Catch basket for a pool skimmer, 20,000 a year. Millimetres: x from the centreline, y from amidships to the bow, z from the keel. Water stands at z 82.

It slides out astern by hand with 1 kg of wet leaves, and holds 1.5 litres. Each hull has a slot for it, z 109 to 112, from x 103 out to 113, closed at y 70. A fixed catch, 24 wide, hangs down to z 115 at y -134 to -136, under a ceiling at z 122. Ahead, a paddle rotor begins at y 81. Below, propeller guards reach z 48.5 at x ±100.

A flap turns in the mouth on 3 mm pins at y 72, z 59, which reach x ±100. A 76 x 25 chlorine tablet lies under water, below an 89 mm lid with two 10 mm hooks, 89.5 apart. Cloth 0.3 thick filters the water.

Chlorine beside the tablet decides for PP, which also bends well enough for a latch. The cloth lies on the mould's core and the basket is injected over it, so no edge can peel. The plastic overlaps each panel by 4 mm and crosses it in 4 mm bars.

The 2 mm walls lean 2 degrees for release. A rim 2.5 mm thick reaches x ±112 and slides in the hulls' slots; its nose is tapered to find them.

The floor lies at z 51, with a recess 79 mm across down to z 29 for the tablet. Slots under the tablet let water through. The ribs under the floor run out toward the sides to clear the propeller guards.

Astern, a sprung tongue 2 mm thick hooks behind the catch. Its barb must drop 1.5 mm over a length of 22 mm, about 0.9% strain. A notch in the grip stops it from being bent too far. Two gussets carry the handle's load into the stern wall.

The model, in CadQuery:

```python
"""Basket."""

import math
import cadquery as cq


def tan(degrees):
    return math.tan(math.radians(degrees))


SIDES = (-1, 1)
UP, DOWN = (0, 0, 1), (0, 0, -1)
WALL, RIB = 2.5, 1.4
DRAFT, RIB_DRAFT = 1, 0.5  # degrees
BASKET_HALF, BASKET_AFT, BASKET_FORE, BASKET_Z, BASKET_TOP = 101, -108, 80, 51, 111.5
BASKET_WALL = 2
BASKET_DRAFT = 2
BASKET_R = 5
BASKET_RIM = 11
MOUTH_HALF, LIP_Z = 90, 62
MESH_T, MESH_LAP, MESH_Y, MESH_L, MESH_W, MESH_Z, BAR = 0.3, 4, -18, 160, 176, 56, 4
SIDE_MESH_H, STERN_MESH_H, MESH_R, MESH_HOLE = 50, 42, 3, 94
SIDE_GRID, STERN_GRID = (6, 2), (7, 2)
HANDLE_HALF, HANDLE_Y, HANDLE_DROP, GRIP_T, STERN_RIM = 50, -144, 14, 2.2, 7
GUSSET_X, GUSSET_T = (MESH_W - 2 * MESH_LAP + BAR) / STERN_GRID[0] / 2, 2.4  # on the two middle bars of the stern wall
LATCH_HALF = 10
LATCH_T = 2
LATCH_Y = -150
LATCH_PRESS = 8
BARB_Y = -133
BARB_TOP = 116.5
BARB_RIB = 1.6
LATCH_ROOT = BASKET_AFT - 3
LATCH_STOP_Z = BASKET_TOP - LATCH_T - (LATCH_ROOT - HANDLE_Y) * tan(LATCH_PRESS)
RAIL_FORE = 70
NOSE_X, NOSE_L, NOSE_T = 108, 12, 1.3
FLAP_Y = 72
FLAP_Z = 59
FLAP_H = 41
FLAP_T = 1.6
FLAP_OPEN = 80
FLAP_STOP = 24
KNUCKLE_D = 7
KNUCKLE_X = 96.2
PIN_D = 3
FLOOR_GRID, FLOOR_RIB_H = (8, 7), 5
WELL_Y, WELL_D, WELL_Z = -40, 79, 29  # a recess in the floor for a 76 mm chlorine tablet
LID_D = 89
HOOK_W = 10
FLOOR_Z, HOOK_X = BASKET_Z + BASKET_WALL, LID_D / 2 + 0.25


def basket_inset(z):
    """How far the inner face of a wall stands inside the basket's top outline at height z."""
    return BASKET_WALL + (BASKET_TOP - z) * tan(BASKET_DRAFT)


def wall_plane(x, y, inward, high):
    """The inner face of a wall, at the middle of a mesh panel of that height; the normal points into the basket."""
    z = MESH_Z + high / 2
    inward = cq.Vector(*inward)
    return cq.Plane(
        origin=cq.Vector(x, y, z) + inward * basket_inset(z),
        xDir=cq.Vector(*UP).cross(inward),
        normal=inward + cq.Vector(0, 0, tan(BASKET_DRAFT)),
    )


FLOOR_PLANE = cq.Plane(origin=(0, MESH_Y, FLOOR_Z), xDir=(1, 0, 0), normal=UP)
SIDE_PLANES = [wall_plane(s * BASKET_HALF, MESH_Y, (-s, 0, 0), SIDE_MESH_H) for s in SIDES]
STERN_PLANE = wall_plane(0, BASKET_AFT, (0, 1, 0), STERN_MESH_H)
FLAP_LEAN = BASKET_DRAFT + math.degrees(
    math.asin((BASKET_FORE - basket_inset(FLAP_Z) - FLAP_Y - 0.02) / math.hypot(FLAP_H, KNUCKLE_D / 2))
    - math.atan2(KNUCKLE_D / 2, FLAP_H)
)


def rounded_rect(wide, high, r):
    return cq.Sketch().rect(wide, high).vertices().fillet(r).reset()


def mesh_panel(plane, wide, high, well=False):
    """A panel of 180 micron polyester mesh, let into the face that the plane lies on."""
    outline = rounded_rect(wide, high, MESH_R)
    if well:
        outline = outline.push([(0, WELL_Y - MESH_Y)]).circle(MESH_HOLE / 2, mode="s").reset()
    return cq.Workplane(plane).placeSketch(outline).extrude(-MESH_T)


def meshes():
    """The four panels where they lie in the basket."""
    return [
        mesh_panel(FLOOR_PLANE, MESH_W, MESH_L, well=True),
        *[mesh_panel(plane, MESH_L, SIDE_MESH_H) for plane in SIDE_PLANES],
        mesh_panel(STERN_PLANE, MESH_W, STERN_MESH_H),
    ]


def lattice(wide, high, columns, rows):
    """The windows behind a mesh panel."""
    across, along = (wide - 2 * MESH_LAP + BAR) / columns, (high - 2 * MESH_LAP + BAR) / rows
    return (
        cq.Sketch()
        .rarray(across, along, columns, rows)
        .rect(across - BAR, along - BAR)
        .reset()
        .vertices()
        .fillet(2)
        .reset()
    )


def basket_tub(inset):
    depth = BASKET_TOP - BASKET_Z - inset

    def outline(inset):
        return rounded_rect(2 * (BASKET_HALF - inset), BASKET_FORE - BASKET_AFT - 2 * inset, BASKET_R + 1 - inset)

    top, bottom = outline(inset), outline(inset + depth * tan(BASKET_DRAFT))
    return (
        cq.Workplane("XY", origin=(0, (BASKET_AFT + BASKET_FORE) / 2, BASKET_TOP))
        .placeSketch(top, bottom.moved(cq.Location(cq.Vector(0, 0, -depth))))
        .loft()
        .faces("<Z")
        .edges()
        .fillet(3 - inset)
    )


def tablet_well(inset):
    depth, r = FLOOR_Z - WELL_Z - inset, WELL_D / 2 + BASKET_WALL - inset
    cone = cq.Solid.makeCone(r, r - depth * tan(DRAFT), depth, cq.Vector(0, WELL_Y, FLOOR_Z), cq.Vector(*DOWN))
    return cq.Workplane(obj=cone).faces("<Z").edges().fillet(3 - inset)


def basket_mouth():
    """The opening at the bow, between two jambs and over the lip."""
    top = MOUTH_HALF + 3
    bottom = top - 60 / tan(85)
    return (
        cq.Workplane("XZ", origin=(0, BASKET_FORE + 4, LIP_Z))
        .polyline([(-bottom, 0), (bottom, 0), (top, 60), (-top, 60)])
        .close()
        .extrude(10)
    )


def basket_handle():
    """A grip that hangs from the shelf, and two gussets that tie it to the stern wall. The notch in the grip stops the latch."""
    shelf, foot, slope = BASKET_TOP - WALL, BASKET_TOP - HANDLE_DROP, 0.6
    thin = GUSSET_T / 2 - (BASKET_AFT + 4 - HANDLE_Y) * tan(slope)
    gusset = (
        cq.Workplane("XY", origin=(GUSSET_X, 0, shelf))
        .polyline([(-thin, HANDLE_Y), (thin, HANDLE_Y), (GUSSET_T / 2, BASKET_AFT + 4), (-GUSSET_T / 2, BASKET_AFT + 4)])
        .close()
        .extrude(MESH_Z - shelf, taper=slope)
    )
    side = (
        cq.Workplane("YZ")
        .polyline([(HANDLE_Y + 1, foot), (BASKET_AFT + 3, MESH_Z + 1), (BASKET_AFT + 1, shelf), (HANDLE_Y + 1, shelf)])
        .close()
        .extrude(HANDLE_HALF, both=True)
    )
    grip = (
        cq.Workplane("XY", origin=(0, HANDLE_Y + GRIP_T / 2, shelf))
        .rect(2 * HANDLE_HALF, GRIP_T)
        .extrude(foot - shelf, taper=DRAFT)
    )
    notch = cq.Workplane("XY", origin=(0, HANDLE_Y + GRIP_T / 2, LATCH_STOP_Z)).box(
        2 * GUSSET_X - GUSSET_T, 2 * GRIP_T, HANDLE_DROP, centered=(True, True, False)
    )
    return gusset.union(gusset.mirror("YZ")).intersect(side).union(grip).cut(notch)


def basket_latch():
    """A sprung tongue with a thumb pad; its barb has a lead-in and hooks behind the fixed catch."""
    root, pad, under = LATCH_ROOT + 2, HANDLE_Y + GRIP_T + 1, BASKET_TOP - LATCH_T
    latch = (
        cq.Workplane("YZ")
        .polyline([
            (root, BASKET_TOP), (BARB_Y + 9, BASKET_TOP), (BARB_Y + 1.2, BARB_TOP), (BARB_Y, BARB_TOP),
            (BARB_Y - 0.1, BASKET_TOP), (LATCH_Y + 5, BASKET_TOP), (LATCH_Y + 2, BASKET_TOP + 1.2),
            (LATCH_Y, BASKET_TOP + 1.2), (LATCH_Y, under + 0.2), (pad, under), (root, under),
        ])
        .close()
        .extrude(LATCH_HALF, both=True)
    )
    # the barb is three thin ribs
    barb_h = BARB_TOP - BASKET_TOP
    widen = 2 * barb_h * tan(DRAFT)
    gaps = (
        cq.Workplane("XY", origin=(0, BARB_Y + 4, BARB_TOP))
        .pushPoints([(s * (LATCH_HALF - BARB_RIB / 2) / 2, 0) for s in SIDES])
        .rect(LATCH_HALF - 1.5 * BARB_RIB + widen, 12 + widen)
        .extrude(-barb_h, taper=DRAFT)
    )
    # the pad narrows
    end = LATCH_Y - 1
    wedge = (
        cq.Workplane("XY")
        .polyline([(LATCH_HALF, pad), (LATCH_HALF - (pad - end) * tan(6), end), (LATCH_HALF + 1, end), (LATCH_HALF + 1, pad)])
        .close()
        .extrude(BARB_TOP)
    )
    return latch.cut(gaps).cut(wedge).cut(wedge.mirror("YZ"))


def floor_ribs():
    """Under the floor's bars; they run out toward the sides, where they pass the propellers."""
    across, along = ((size - 2 * MESH_LAP + BAR) / count for size, count in zip((MESH_W, MESH_L), FLOOR_GRID))
    high = FLOOR_RIB_H + 1
    widen = 2 * high * tan(RIB_DRAFT)
    top = cq.Workplane("XY", origin=(0, MESH_Y, BASKET_Z + 1))
    crosswise = (
        top.rarray(1, along, 1, FLOOR_GRID[1] - 1)
        .rect(2 * BASKET_HALF, RIB + widen)
        .extrude(-high, taper=RIB_DRAFT)
    )
    lengthwise = (
        cq.Workplane("XY", origin=(0, MESH_Y, BASKET_Z + 1))
        .rarray(2 * across, 1, FLOOR_GRID[0] // 2, 1)
        .rect(RIB + widen, MESH_L + 8 + widen)
        .extrude(-high, taper=RIB_DRAFT)
    )
    wide, deep = BASKET_HALF - 3, FLOOR_RIB_H + 2
    narrow = wide - deep / tan(14)
    runout = (
        cq.Workplane("XZ", origin=(0, 0, BASKET_Z + 1))
        .polyline([(-wide, 0), (-narrow, -deep), (narrow, -deep), (wide, 0)])
        .close()
        .extrude(MESH_L, both=True)
    )
    return crosswise.union(lengthwise).intersect(runout)


def make_basket():
    rim, slot = BASKET_HALF + BASKET_RIM, GUSSET_X - GUSSET_T / 2
    opened = math.radians(FLAP_OPEN - FLAP_LEAN)
    stop_top = FLAP_Z + (KNUCKLE_D / 2 - FLAP_T + FLAP_STOP * math.cos(opened)) / math.sin(opened) - 0.03

    # the rim, with its lead-ins and the handle's shelf
    half = [
        (slot, LATCH_ROOT + 1), (slot, HANDLE_Y), (HANDLE_HALF, HANDLE_Y), (HANDLE_HALF + 10, BASKET_AFT - STERN_RIM),
        (rim, BASKET_AFT - STERN_RIM), (rim, RAIL_FORE - NOSE_L), (NOSE_X, RAIL_FORE),
    ]
    basket = (
        cq.Workplane("XY", origin=(0, 0, BASKET_TOP))
        .polyline(half + [(-x, y) for x, y in half[::-1]])
        .close()
        .extrude(-WALL)
    )
    # its nose is tapered from below
    nose = (
        cq.Workplane("YZ")
        .polyline([(RAIL_FORE - NOSE_L, BASKET_TOP - WALL), (RAIL_FORE, BASKET_TOP - WALL), (RAIL_FORE, BASKET_TOP - NOSE_T)])
        .close()
        .extrude(rim + 1, both=True)
    )
    basket = basket.cut(nose)

    for part in (basket_tub(0), tablet_well(0), floor_ribs(), basket_handle(), basket_latch()):
        basket = basket.union(part)
    for part in (basket_tub(BASKET_WALL), tablet_well(BASKET_WALL), basket_mouth()):
        basket = basket.cut(part)

    # the flap's stops
    stop_h = stop_top - (FLOOR_Z - 1)
    widen = 2 * stop_h * tan(DRAFT)
    stops = (
        cq.Workplane("XY", origin=(0, 0, FLOOR_Z - 1))
        .pushPoints([(s * (MESH_W / 2 + 3), FLAP_Y - FLAP_STOP - 3) for s in SIDES])
        .rect(1.6 + widen, 6 + widen)
        .extrude(stop_h, taper=DRAFT)
    )
    basket = basket.union(stops)

    # slots under the tablet
    tablet_slots = (
        cq.Workplane("XY", origin=(0, WELL_Y, WELL_Z))
        .polarArray(24, 0, 360, 12)
        .slot2D(20, 2.5)
        .extrude(BASKET_WALL)
    )
    # and for the hooks of its lid
    hook_slots = (
        cq.Workplane("XY", origin=(0, WELL_Y, BASKET_Z))
        .pushPoints([(s * (HOOK_X - 1.3), 0) for s in SIDES])
        .rect(2.8, HOOK_W + 0.6)
        .extrude(BASKET_WALL)
    )
    basket = basket.cut(tablet_slots).cut(hook_slots)

    floor_windows = (
        lattice(MESH_W, MESH_L, *FLOOR_GRID)
        .push([(0, WELL_Y - MESH_Y)])
        .circle(MESH_HOLE / 2 + MESH_LAP, mode="s")
        .reset()
    )
    side_windows = lattice(MESH_L, SIDE_MESH_H, *SIDE_GRID).faces().vals()
    stern_windows = lattice(MESH_W, STERN_MESH_H, *STERN_GRID).faces().vals()
    windows = [
        (FLOOR_PLANE, DOWN, [f for f in floor_windows.faces().vals() if f.Area() > 60]),
        *[(plane, (s, 0, 0), side_windows) for plane, s in zip(SIDE_PLANES, SIDES)],
        # blind between the gussets, where the mould's steel stands under the latch
        (STERN_PLANE, (0, -1, 0), [f for f in stern_windows if abs(f.Center().x) > GUSSET_X]),
    ]
    for plane, way, faces in windows:
        place = cq.Location(plane)
        cutters = [cq.Solid.extrudeLinear(face.moved(place), cq.Vector(*way) * 3) for face in faces]
        basket = basket.cut(cq.Compound.makeCompound(cutters))

    for mesh in meshes():
        basket = basket.cut(mesh)
    for s in SIDES:
        basket = basket.cut(
            cq.Solid.makeCylinder((PIN_D + 0.3) / 2, 5, cq.Vector(s * KNUCKLE_X, FLAP_Y, FLAP_Z), cq.Vector(s, 0, 0))
        )
    return basket


result = make_basket()
```
